Design the open box that carries the gears and motor of a small worm gear motor, 50,000 a year, indoors and greased. Measure from the output axis at the box's underside, with y toward the motor. A flanged bush, 10 mm outside with 4 mm below its flange, sits at (0, 0), flange underside at z = 2.3. Upright pins stand at (5.95, 21.79) and (5.37, 13.36), both 3 mm, and at (-5.37, 13.36), 3.5 mm; gears and a spacer rest at z = 5.8. The motor bolts to the face y = 31 on an axis at x = -2.5, z = 8.5: 7.5 mm pilot, 2 mm peg 6.25 mm above it, and two M2.5 screws 12.5 mm apart, with 4.7 mm heads, driven from inside before the pins go in. A 32 x 46 mm lid, from y = -15, lies at z = 19.5 on M2 screws at (±13.8, -12.8), (-13.8, 20.5) and (13.8, 28.8), and brings a 23.4 mm wide end panel and seats that hold the pins' upper ends. The last gear pair loads its two axes with up to 184 N.

The box holds four gear axes parallel and square to a motor, so I cast it in one piece and machine the bush seat, the pin seats and the lid's threads in one set-up. Zinc fills 1.5 mm walls and floor and takes pressed pins. Draft is 0.7 degrees outside and 1.4 inside, but the motor face stays square.

The far end is left open, 23.6 mm wide, so that a straight driver reaches the motor screws. The pin posts stop at 5.8 mm; the screw heads pass at 8.5 - 2.35 = 6.15 mm. Upright flats in the drafted wall seat those heads.

Each pin stands 3.3 mm deep, with 0.02 mm of interference and at least 1.3 mm of metal round it below the lead-in. Webs 3 mm high tie the posts to each other and to the side wall against the gear forces. The floor alone is too thin for the bush, so bosses on both sides give it a 4 mm bore.

The part in build123d (millimetres):

```python
"""Gear housing."""

from math import radians, sqrt, tan
from build123d import *

BOX_W, BOX_R = 32, 2
FAR_END, MOTOR_FACE = -15, 31
HOUSING_H = 19.5
WALL, FLOOR = 1.5, 1.5
OUT_DRAFT, IN_DRAFT, BOSS_DRAFT = 0.7, 1.4, 4
EDGE_R, ROOT_R = 0.4, 0.4
LEAD_IN = 0.3
PANEL_W = 23.6
HUB_D = 13
UNDER_HUB_H, INNER_HUB_D, INNER_HUB_H = 1.7, 14.5, 0.8
SCREW_INSET, MOVED_SCREW_Y = 2.2, 20.5
SCREW_X = BOX_W / 2 - SCREW_INSET
COVER_SCREWS = [(-SCREW_X, FAR_END + SCREW_INSET), (SCREW_X, FAR_END + SCREW_INSET), (-SCREW_X, MOVED_SCREW_Y), (SCREW_X, MOTOR_FACE - SCREW_INSET)]
COVER_THREAD = 2
COVER_TAP_DEPTH = 6.8
COVER_DRILL = 1.6
COVER_DRILL_DEPTH = 8
COLUMN_R = 2.1
WEB_T, WEB_H = 1.2, 3
SHIFT = 0.4
WORM_MODULE, WORM_PITCH_D, WHEEL_TEETH = 0.4, 6.4, 26
FIRST_MODULE, WHEEL_PINION_TEETH, FIRST_TEETH = 0.5, 11, 22
SECOND_MODULE, FIRST_PINION_TEETH, SECOND_TEETH = 0.6, 10, 25
OUTPUT_MODULE, LAST_PINION_TEETH, OUTPUT_TEETH = 0.8, 10, 26
WORM_PLAY = 0.05
MOTOR_X, MOTOR_Z = -2.5, 8.5  # the motor's axis
WORM_CENTRES = (WORM_PITCH_D + WORM_MODULE * WHEEL_TEETH) / 2 + WORM_PLAY
FIRST_CENTRES = FIRST_MODULE * ((WHEEL_PINION_TEETH + FIRST_TEETH) / 2 + SHIFT)
SECOND_CENTRES = SECOND_MODULE * ((FIRST_PINION_TEETH + SECOND_TEETH) / 2 + SHIFT)
OUTPUT_CENTRES = OUTPUT_MODULE * (LAST_PINION_TEETH + OUTPUT_TEETH) / 2
PAD_Y = sqrt(OUTPUT_CENTRES**2 - (SECOND_CENTRES / 2) ** 2)
FIRST_AT, SECOND_AT = (SECOND_CENTRES / 2, PAD_Y), (-SECOND_CENTRES / 2, PAD_Y)
WHEEL_X = MOTOR_X + WORM_CENTRES
WHEEL_AT = (WHEEL_X, PAD_Y + sqrt(FIRST_CENTRES**2 - (FIRST_AT[0] - WHEEL_X) ** 2))
PRESS = 0.02
FIRST_W = 2
POST_TOP = 5.8  # the motor screws pass over all three posts on a straight driver
END_PLAY, GEAR_GAP, PIN_BOSS_H = 0.3, 0.4, 1
GEAR_TOP = HOUSING_H - PIN_BOSS_H - END_PLAY
SECOND_TOP = GEAR_TOP - FIRST_W - GEAR_GAP
SMALL_PIN_D = 3
LARGE_PIN_D = 3.5
PIN_FOOT = 2.5
POST_WALL = 1.3
REAM_STOCK = 0.2
REAM_RUN_OUT = 0.6
PINS = [(WHEEL_AT, SMALL_PIN_D, GEAR_TOP), (FIRST_AT, SMALL_PIN_D, GEAR_TOP), (SECOND_AT, LARGE_PIN_D, SECOND_TOP)]  # place, diameter, top of its gear
BUSH_D = 10
PILOT_D = 7.5
PILOT_PLAY = 0.1
MOTOR_PCD = 12.5
MOTOR_SCREW_HOLE = 2.7
SCREW_SEAT_D = 5.1
MOTOR_SCREWS = [(k * MOTOR_PCD / 2, 0) for k in (-1, 1)]
PEG_D = 2
UP = (Align.CENTER, Align.CENTER, Align.MIN)
DOWN = (Align.CENTER, Align.CENTER, Align.MAX)


def slope(angle):
    return tan(radians(angle))


def turned(*corners):
    """A half section for revolving about Z, from (diameter, z) corners."""
    with BuildSketch(Plane.XZ) as section:
        Polygon(*[(d / 2, z) for d, z in corners], align=None)
    return section.sketch


def drilled(d, top, depth):
    """The corners that end a hole's section in a 118 degree drill point."""
    return [(d, top - depth), (0, top - depth - d / 2 / slope(59))]


def tool(section):
    """A hole's section revolved, to be set in at several places."""
    with BuildPart() as hole:
        revolve(section, Axis.Z)
    return hole.part


def level(shape, z):
    """The edges that lie flat at that height."""
    return shape.edges().filter_by(lambda e: abs(e.bounding_box().min.Z - z) < 1e-4 and abs(e.bounding_box().max.Z - z) < 1e-4)


SCREW_SEAT_Y = MOTOR_FACE - WALL - (HOUSING_H - MOTOR_Z - SCREW_SEAT_D / 2) * slope(IN_DRAFT)  # the upright seats for the motor screws' heads run out of the drafted wall at their top


def housing_room():
    """The gear room, open at the top and at the far end."""
    side, back, gate = BOX_W / 2 - WALL, MOTOR_FACE - WALL, PANEL_W / 2
    column, front = SCREW_X - COLUMN_R, FAR_END + SCREW_INSET + COLUMN_R
    corner = MOTOR_FACE - SCREW_INSET - COLUMN_R
    with BuildPart() as room:
        with BuildSketch(Plane.XY.offset(HOUSING_H)) as plan:
            Polygon((-gate, FAR_END - 3), (gate, FAR_END - 3), (gate, front), (side, front), (side, corner), (column, corner), (column, back), (-side, back),
                    (-side, MOVED_SCREW_Y + COLUMN_R), (-column, MOVED_SCREW_Y + COLUMN_R), (-column, MOVED_SCREW_Y - COLUMN_R),
                    (-side, MOVED_SCREW_Y - COLUMN_R), (-side, front), (-gate, front), align=None)
            fillet(plan.vertices().filter_by(lambda v: abs(v.X) < side - 1 and FAR_END < v.Y < back - 1), 1.6)
            fillet(plan.vertices().filter_by(lambda v: abs(abs(v.X) - side) < 1e-4 or v.Y > back - 1e-4), 1)
        extrude(amount=FLOOR - HOUSING_H, taper=IN_DRAFT)
        fillet(level(room, FLOOR).filter_by(lambda e: e.center().Y > FAR_END - 1), ROOT_R)
        with BuildSketch(Plane.XZ.offset(-SCREW_SEAT_Y)):  # seats for the motor screws' heads
            with Locations((MOTOR_X, MOTOR_Z + SCREW_SEAT_D / 4)), Locations(*MOTOR_SCREWS):
                SlotCenterToCenter(SCREW_SEAT_D / 2, SCREW_SEAT_D, rotation=90)
        extrude(amount=0.3)
    return room.part


def housing_casting():
    length = MOTOR_FACE - FAR_END
    with BuildPart() as casting:
        with Locations((0, FAR_END + length / 2)):
            Box(BOX_W, length, HOUSING_H, align=UP)
        walls = casting.faces().filter_by(lambda f: abs(f.normal_at().Z) < 0.5 and f.normal_at().Y < 0.5)  # the motor face stays square
        draft(walls, Plane(origin=(0, 0, HOUSING_H), z_dir=(0, 0, -1)), OUT_DRAFT)
        fillet(casting.edges().filter_by(lambda e: e.bounding_box().size.Z > 1), BOX_R)
        fillet(level(casting, 0), EDGE_R)
        add(housing_room(), mode=Mode.SUBTRACT)
        # Bush boss on both sides of the floor
        Cone(HUB_D / 2 - UNDER_HUB_H * slope(BOSS_DRAFT), HUB_D / 2, UNDER_HUB_H, align=DOWN)
        fillet(level(casting, -UNDER_HUB_H), EDGE_R)
        with Locations((0, 0, FLOOR)):
            Cone(INNER_HUB_D / 2 + INNER_HUB_H, INNER_HUB_D / 2, INNER_HUB_H, align=UP)
        # Posts for the gear pins
        for at, d, _ in PINS:
            r = d / 2 + POST_WALL
            with Locations((*at, FLOOR)):
                Cone(r + (POST_TOP - FLOOR) * slope(BOSS_DRAFT), r, POST_TOP - FLOOR, align=UP)
            fillet(level(casting, FLOOR).filter_by(GeomType.CIRCLE).filter_by(lambda e: (e.arc_center - Vector(*at, FLOOR)).length < 1e-3), ROOT_R)
        # Webs tie the posts to each other and to the wall
        for end in (WHEEL_AT, SECOND_AT, (BOX_W / 2 - WALL - 0.3, PAD_Y)):
            with BuildSketch(Plane.XY.offset(FLOOR)):
                SlotCenterPoint(((FIRST_AT[0] + end[0]) / 2, (FIRST_AT[1] + end[1]) / 2), end, WEB_T + 2 * WEB_H * slope(BOSS_DRAFT))
            extrude(amount=WEB_H, taper=BOSS_DRAFT)
            with BuildSketch(Plane.XY.offset(FLOOR)):
                SlotCenterPoint(((FIRST_AT[0] + end[0]) / 2, (FIRST_AT[1] + end[1]) / 2), end, WEB_T + 2 * WEB_H * slope(BOSS_DRAFT) + 1)
            extrude(amount=0.6, taper=45)
        # Cored holes: the bush seat from above, the motor's pilot, peg and screws by a slide
        revolve(turned((0, -UNDER_HUB_H), (BUSH_D - 0.6, -UNDER_HUB_H), (BUSH_D - 0.2, FLOOR + INNER_HUB_H), (0, FLOOR + INNER_HUB_H)), Axis.Z, mode=Mode.SUBTRACT)
        face = Plane(origin=(MOTOR_X, MOTOR_FACE, MOTOR_Z), x_dir=(1, 0, 0), z_dir=(0, -1, 0))
        with Locations(face):
            pilot = PILOT_D + PILOT_PLAY
            add(tool(turned((0, 0), (pilot + 1, 0), (pilot + 0.1, 0.45), (pilot, WALL + 0.5), (0, WALL + 0.5))), mode=Mode.SUBTRACT)
            with Locations(*MOTOR_SCREWS):
                Cone(MOTOR_SCREW_HOLE / 2 + 0.1, MOTOR_SCREW_HOLE / 2, WALL + 0.5, align=UP, mode=Mode.SUBTRACT)
            with Locations((0, MOTOR_PCD / 2)):
                Cone((PEG_D + PILOT_PLAY) / 2 + 0.1, (PEG_D + PILOT_PLAY) / 2, WALL + 0.5, align=UP, mode=Mode.SUBTRACT)
    return casting.part


with BuildPart() as housing:
    add(housing_casting())
    top = FLOOR + INNER_HUB_H
    revolve(turned((0, -UNDER_HUB_H), (BUSH_D, -UNDER_HUB_H), (BUSH_D, top - LEAD_IN), (BUSH_D + 2 * LEAD_IN, top), (0, top)), Axis.Z, mode=Mode.SUBTRACT)
    for at, d, _ in PINS:
        seat, pilot = d - PRESS, d - REAM_STOCK
        with Locations(at):
            add(tool(turned((0, POST_TOP), (seat + 2 * LEAD_IN, POST_TOP), (seat, POST_TOP - LEAD_IN), (seat, PIN_FOOT), (pilot, PIN_FOOT), *drilled(pilot, PIN_FOOT, REAM_RUN_OUT))), mode=Mode.SUBTRACT)
    tap_end = HOUSING_H - COVER_TAP_DEPTH
    with Locations(*COVER_SCREWS):
        add(tool(turned((0, HOUSING_H), (COVER_THREAD, HOUSING_H), (COVER_THREAD, tap_end), (COVER_DRILL, tap_end), *drilled(COVER_DRILL, HOUSING_H, COVER_DRILL_DEPTH))), mode=Mode.SUBTRACT)

result = housing.part
```
